Outer case of a heated bench shaker; 2,000 a year. Datum: bench level at machine centre, x right, y back, z up, mm.

- Sits on a steel chassis at z 42, held by M4 screws from below at x ±108, y -50 and 42.
- Four 7 mm hexagonal pillars (x ±85, y -54 and 56) pass through its top, and so do the wires from a 25 mm grommet (0, 53) that hangs down to z 73. All circle at 1 mm radius. The tray above starts at z 75.
- The lid's two 10 mm rests land at (±113, -84), z 71.
- Front panel: eight 11 mm keys in two rows, pitch 17.5 x 15.5; a 60 x 15 display window; five M3 board screws; one 180 x 39 round-ended film over all.
- A rear panel closes an opening at least 180 wide, up to z 46.
- At most 310 wide; front no further than y -190.
- Keys take 4 N. Spills must stay out; wiped with ethanol.
- Moulds, if any, without side actions.

One seamless shell keeps spills out, so I mould it in ABS with 3 mm walls and 1.5° of draft. The deck is flat at z 71 for the lid's rests.

The pillar holes are 14 mm and the grommet's is 31 mm, which leaves about 2 mm all round the orbit. Each has a 2 mm collar, so a puddle on the deck does not run in. The collars end 2 mm under the tray.

The panel slopes at 31° for reading from above. A film recess with square edges would lock in the mould on that slope, so its edges and the window's are bevelled at 40°. Key holes of 12.5 mm and the countersunk board holes must be square to the panel, and they are drilled afterwards.

Four 10 mm bosses reach down to the chassis. They take M4 heat-set inserts and are cored above them to limit sink. The rear opening runs out at the bottom edge, so it needs no slide.

The part in CadQuery (millimetres):

```python
"""Housing."""

import math
import cadquery as cq


def both(*points): return [(side * x, *rest) for x, *rest in points for side in (-1, 1)]


M3_CLEAR = 3.4
SHEET, DRAFT = 2, 1.5
WIDTH, REAR, NOSE, BOW_Y = 274, 86.5, -158, -122
SKIRT_Z, DECK_Z, CREASE_Y, SLOPE = 5, 71, -92, 31
CORNER_R, SHOULDER_R, BROW_R, BACK_R = 21, 18, 7, 4
WALL, COLLAR_H, PILLAR_HOLE, WIRE_HOLE = 3, 2, 14, 31  # collars keep spills out of the deck's holes
BAY_W, BAY_Z, BAY_Y = 180, 46, 80  # opening behind the rear panel
BOSSES, BOSS_D, INSERT_L = both((108, -50), (108, 42)), 10, 8
PANEL = cq.Plane(cq.Location((0, CREASE_Y, DECK_Z), (SLOPE, 0, 0)) * cq.Location((0, -34, 0)))
OVERLAY_L, OVERLAY_W, RECESS = 180, 39, 1.5
BEVEL = 40  # recess and window leave the mould on the slope
DISPLAY_AT, WINDOW_L, WINDOW_W = (-39, 4.5), 60, 15
KEY_X, KEY_Y, KEY_PITCH, ROW_PITCH = 16, 8.5, 17.5, 15.5
KEYS = [(KEY_X + KEY_PITCH * column, KEY_Y - ROW_PITCH * row) for column in range(4) for row in range(2)]
KEY_HOLE = 12.5
PANEL_BACK = -RECESS - WALL
POSTS = [(-84, 0), (6, 14), (6, -14), (KEY_X + 1.5 * KEY_PITCH, KEY_Y - ROW_PITCH / 2), (82, 0)]
PANEL_SINK = 6.8
FOOT_H = 10
LEG_L = 20
CHASSIS_T = 10
CHASSIS_Z = FOOT_H + SHEET + LEG_L
CHASSIS_TOP = CHASSIS_Z + CHASSIS_T
THROW = 1
PILLARS = both((85, -55), (85, 55))
WIRE_Y = 52


def panel(offset):
    return cq.Workplane(PANEL).workplane(offset=offset)


def cones(points, bottom_r, top_r, height, z):
    cone = cq.Solid.makeCone(bottom_r, top_r, height)
    return cq.Workplane("XY", origin=(0, 0, z)).pushPoints(points).eachpoint(lambda loc: cone.moved(loc), True)


def housing_plan(inset):
    outline = (
        cq.Workplane("XY", origin=(0, 0, SKIRT_Z))
        .moveTo(-WIDTH / 2, BOW_Y)
        .threePointArc((0, NOSE), (WIDTH / 2, BOW_Y))
        .lineTo(WIDTH / 2, REAR)
        .lineTo(-WIDTH / 2, REAR)
        .close()
    )
    plan = outline.val().fillet2D(CORNER_R, outline.vertices("<Y").vals())
    if inset:
        plan = plan.offset2D(-inset)[0]
    return plan


def housing_form(inset):
    form = (
        cq.Workplane("XY", origin=(0, 0, SKIRT_Z))
        .add(housing_plan(inset))
        .toPending()
        .extrude(DECK_Z - SKIRT_Z - inset, taper=DRAFT)
    )
    form = form.faces(">Z").edges("not >Y").fillet(SHOULDER_R - inset)
    form = form.cut(panel(-inset).box(2 * WIDTH, 2 * WIDTH, WIDTH, centered=(True, True, False)))
    form = form.faces(cq.selectors.ParallelDirSelector(PANEL.zDir)).edges().fillet(BROW_R - inset)
    return form.faces(">Y").edges("not <Z").fillet(BACK_R - inset)


DECK_HOLES = [*((x, y + THROW, PILLAR_HOLE) for x, y in PILLARS), (0, WIRE_Y + THROW, WIRE_HOLE)]


def housing_skin():
    skin = housing_form(0).cut(
        panel(-RECESS).slot2D(OVERLAY_L + 0.6, OVERLAY_W + 0.6).extrude(2 * RECESS, taper=-BEVEL)
    )
    for x, y, d in DECK_HOLES:
        skin = skin.union(cones([(x, y)], d / 2 + 2.2, d / 2 + 1.8, COLLAR_H, DECK_Z))
    return skin


def housing_moulding():
    ceiling = DECK_Z - WALL
    room = (
        housing_form(WALL)
        # keeps the wall even behind the recess
        .cut(panel(PANEL_BACK).slot2D(OVERLAY_L + 2, OVERLAY_W + 2).extrude(2 * RECESS, taper=-BEVEL))
        .cut(cones(BOSSES, BOSS_D / 2, BOSS_D / 2 + 0.5, ceiling - CHASSIS_TOP + 1, CHASSIS_TOP))
        # seat of an M4 insert, whose knurl melts into it
        .union(cones(BOSSES, 2.5, 2.42, INSERT_L, CHASSIS_TOP))
        .union(cones(BOSSES, 2.3, 1.9, ceiling - CHASSIS_TOP - INSERT_L, CHASSIS_TOP + INSERT_L))
    )
    window = (
        panel(-RECESS)
        .center(*DISPLAY_AT)
        .placeSketch(cq.Sketch().rect(WINDOW_L + 1, WINDOW_W + 1).vertices().fillet(2))
        .extrude(-WALL, taper=-BEVEL)
    )
    housing = housing_skin().cut(room).cut(window)
    for x, y, d in DECK_HOLES:
        housing = housing.cut(cones([(x, y)], d / 2 + 0.2, d / 2, WALL + COLLAR_H, ceiling))
    bay_bottom = BAY_W / 2 + 2
    bay_top = bay_bottom - (BAY_Z - SKIRT_Z) / math.tan(math.radians(88))
    bay = (
        cq.Workplane("XZ", origin=(0, BAY_Y, 0))
        .polyline([(-bay_bottom, SKIRT_Z), (bay_bottom, SKIRT_Z), (bay_top, BAY_Z), (-bay_top, BAY_Z)])
        .close()
        .extrude(BAY_Y - REAR)
    )
    return housing.cut(bay)


housing = (
    housing_moulding()
    .copyWorkplane(panel(-RECESS))
    .pushPoints(KEYS)
    .hole(KEY_HOLE, WALL + 1)
    .pushPoints(POSTS)
    .cskHole(M3_CLEAR, PANEL_SINK, 90, WALL + 1)
)

result = housing
```
